People hit emergency stop buttons hard. Ours sits in a 3 mm plastic wall, 58.5 mm high, held only along its lower edge. A 300 N blow lands 40 mm up and would push the free upper edge inward. Something must catch that edge.

Measure from the underside of the metal plate above and from the plate's outer rim. The wall's upper edge ends 1.5 mm below the plate, and its inner face is 3.1 to 3.3 mm in from the rim. The plate has M3 threads 10.6 mm in from the rim, 70 mm either side of the button, 6.4 mm deep. The nuts of the button and of its neighbours, 49 mm to either side, reach up to 7 mm below the plate.

Two per robot, 600 a year.

About 300 x 40 / 57 = 210 N arrives at the wall's upper edge. A flat bar screwed under the plate takes it straight into metal.

The bar is 6 mm thick. With the 1.5 mm gap above the wall, 4.5 mm of its edge face stands behind the plastic, and 1 mm is left above the button nuts. At 14 mm wide and centred on the threads, its outer edge lies 3.6 mm in from the rim. That is 0.3 to 0.5 mm behind the wall: free in normal use, touching at once under a blow.

The length of 160 mm backs the wall behind all three buttons and leaves 10 mm beyond each screw. Two 3.4 mm holes take M3 x 10 screws, which reach 4 mm into the plate.

It is laser-cut from aluminium plate, drilled and tumbled, which takes the edge off the corners near the wiring.

The part in build123d (millimetres):

```python
"""Band stop. Backs the plastic wall's upper edge against a blow on the stop button.

The origin is on the bar's lower face, midway between the screws and 10.6 mm in from the plate's rim, which lies toward -y.
The face at z = 6 seats against the plate's underside.
"""

from build123d import *

LENGTH = 950
CORNER_R = 115
CORNER_Y = LENGTH / 2 - CORNER_R
STRIP_T = 3
BODY_R = CORNER_R - STRIP_T
BODY_Y = CORNER_Y + BODY_R
BAND_T = 3
BAND_STOP_W, BAND_STOP_T = 14, 6
BAND_STOP_SCREWS = [(x, BAND_T + 0.6 + BAND_STOP_W / 2 - BODY_Y) for x in (-70, 70)]
CLEAR = {3: 3.4, 4: 4.5, 5: 5.5, 6: 6.6, 8: 9}  # ISO 273 medium
CUT = Mode.SUBTRACT


def box(x0, x1, y0, y1, r=0, mode=Mode.ADD):
    """A rectangle between limits, in the open sketch."""
    with Locations(((x0 + x1) / 2, (y0 + y1) / 2)):
        if r:
            RectangleRounded(abs(x1 - x0), abs(y1 - y0), r, mode=mode)
        else:
            Rectangle(abs(x1 - x0), abs(y1 - y0), mode=mode)


def circles(points, d, mode=CUT):
    with Locations(*points):
        Circle(d / 2, mode=mode)


def prism(face, plane, start, end, mode=Mode.ADD):
    extrude(plane.offset(start) * face, end - start, dir=plane.z_dir, mode=mode)


def block(x0, x1, y0, y1, z0, z1, r=0, plane=Plane.XY, mode=Mode.ADD):
    with BuildSketch() as face:
        box(x0, x1, y0, y1, r)
    prism(face.sketch, plane, z0, z1, mode)


def rounds(d, z0, z1, points=((0, 0),), plane=Plane.XY, mode=Mode.ADD):
    with BuildSketch() as face:
        circles(points, d, Mode.ADD)
    prism(face.sketch, plane, z0, z1, mode)


def holes(d, z0, z1, points=((0, 0),), plane=Plane.XY):
    rounds(d, z0, z1, points, plane, CUT)


with BuildPart() as piece:
    block(-80, 80, -BAND_STOP_W / 2, BAND_STOP_W / 2, 0, BAND_STOP_T, 2)
    holes(CLEAR[3], 0, BAND_STOP_T, [(x, 0) for x, _ in BAND_STOP_SCREWS])

result = piece.part
```
